By this lever a fitter turns a 14.44 mm cutter bar 70° forward to shear steel band, which takes about 16 Nm; he should need no more than 200 N, but may jerk it with 300 N at 135 mm. Taking the bar's axis as datum, with X rearward and Z up, the lever enters an 8.1 mm cross hole in the bar at 62° above X, passes a window 8.4 mm wide in the barrel round it (24 mm across), and is locked by an M8 set screw that comes along the bar's axis. At rest it must arch over a block whose part beneath the lever slides between X = 17 and 137 and rises 19 mm, and come down, with a 2 mm vinyl cap under its end, on the frame at about X = 148, Z = 9.5. It is used outdoors in gloves, and 5,000 are needed a year.

The hole and the window leave room for an 8 mm rod, so strength has to come from the steel. A 300 N jerk at 135 mm bends the rod where it leaves the bar with about 38 Nm, or 760 MPa. That rules out mild steel; 42CrMo4, hardened and tempered, yields at 900 MPa or more in this size.

Bending from straight rod is the cheapest way to the arch. It rises 26.5 mm straight from its inner end, turns 46.5° on a 16 mm radius, runs 88 mm above the sliding block, then turns 95° on a 33 mm radius and ends in a 12.3 mm straight toward the frame. Both radii are two rod diameters or more, and there is a straight between the bends for the tool to hold. With the hand 100 mm out, the cut takes about 160 N.

A flat 8 mm long and 0.6 mm deep, milled on the side, gives the set screw a seat, so that the rod can neither turn nor pull out.

The model, in FreeCAD:

```python
"""Cutter lever, drawn in the XY plane: the bar's axis is Z, X points rearward and Y points up."""

import math

import FreeCAD as App
import Part
from FreeCAD import Vector

ROD_IN = 5.5
ROD_D, LEVER_RISE, LEGS, BENDS = 8, 62, (26.5, 88, 12.3), ((46.5, 16), (95, 33))  # straights; angle and radius
FLAT_L, FLAT_DEPTH = 8, 0.6  # under the set screw


def lever_path():
    """The rod's centre line, setting out along x: straights and bends in turn."""
    start = Vector(-ROD_IN, 0, 0)
    end = start + Vector(LEGS[0], 0, 0)
    edges = [Part.LineSegment(start, end).toShape()]
    heading = 0
    for (angle, radius), length in zip(BENDS, LEGS[1:]):
        a = math.radians(heading)
        centre = end + Vector(math.sin(a), -math.cos(a), 0) * radius
        a = math.radians(heading - angle / 2)
        middle = centre + Vector(-math.sin(a), math.cos(a), 0) * radius
        heading -= angle
        a = math.radians(heading)
        start = centre + Vector(-math.sin(a), math.cos(a), 0) * radius
        edges.append(Part.Arc(end, middle, start).toShape())
        end = start + Vector(math.cos(a), math.sin(a), 0) * length
        edges.append(Part.LineSegment(start, end).toShape())
    return Part.Wire(edges)


flat = Part.makeBox(
    FLAT_L, ROD_D, ROD_D, Vector(-FLAT_L / 2, -ROD_D / 2, FLAT_DEPTH - ROD_D / 2 - ROD_D)
)

section = Part.Wire(Part.Circle(Vector(-ROD_IN, 0, 0), Vector(1, 0, 0), ROD_D / 2).toShape())
lever = lever_path().makePipeShell([section], True, False)
end_edges = [e for f in lever.Faces if isinstance(f.Surface, Part.Plane) for e in f.Edges]
lever = lever.makeChamfer(0.5, end_edges)
lever = lever.cut(flat)
lever = lever.rotated(Vector(0, 0, 0), Vector(0, 0, 1), LEVER_RISE)

result = lever
Part.show(result)
```
